In a camera's tilt drive, a flat link pulls on a steel bracket. Design the bearing that the link's eye turns on.

- The bracket is 1.5 mm thick and tapped M3. An M3 × 5 pan screw, head Ø5.5, holds the bearing against it and must be fully tightened without pinching the link.
- Measured from the bracket's face, the link lies between 1.75 and 3.35 mm. It needs about 0.15 mm of freedom on each side.
- The link's eye is reamed to Ø4.5 in acetal.
- Near the bracket's face, keep within 3.5 mm of the screw's axis, because of a bend.
- Load: up to 43 N across the axis at motor stall; it swings about 80° back and forth.
- It runs dry, indoors.
- One per product, 3,000 a year.

Tightening must not pinch the link, so the screw has to clamp something longer than the link is thick. I use a flanged sleeve, turned from free-cutting brass, which runs well dry against acetal.

The flange is 1.6 mm thick and holds the link at its distance. The sleeve stands 1.9 mm beyond it: 1.6 for the link and 0.15 on each side. Together that is 3.5 mm, so the 5 mm screw just fills the bracket's 1.5 mm of thread.

The sleeve is Ø4.44, for 0.06 mm of play in the eye. At stall it bears 43 / (4.44 × 1.45) = 6.7 MPa, not counting the chamfered end. The Ø3.1 bore fits the screw closely and leaves a 0.67 mm wall. A Ø5.8 flange keeps the eye on at one end and clears the bend; the screw's head does so at the other. A 0.3 mm chamfer leads the eye on.

CAD program (CadQuery, mm):

```python
"""Pivot bush."""

import cadquery as cq

THIN = 1.6
LEAD_IN = 0.3
PIVOT_D, PIVOT_PLAY, END_PLAY = 4.5, 0.06, 0.15
BUSH_FLANGE_D, BUSH_FLANGE, BUSH_L, BUSH_BORE, BUSH_CHAMFER = 5.8, 1.6, THIN + 2 * END_PLAY, 3.1, LEAD_IN
flange_d = BUSH_FLANGE_D
flange = BUSH_FLANGE
hole_d = PIVOT_D
bore = BUSH_BORE

result = (
    cq.Workplane("XY")
    .circle(flange_d / 2)
    .extrude(flange)
    .faces(">Z")
    .workplane()
    .circle((hole_d - PIVOT_PLAY) / 2)
    .extrude(BUSH_L)
    .faces(">Z")
    .edges()
    .chamfer(BUSH_CHAMFER)
    .faces(">Z")
    .workplane()
    .hole(bore)
)
```
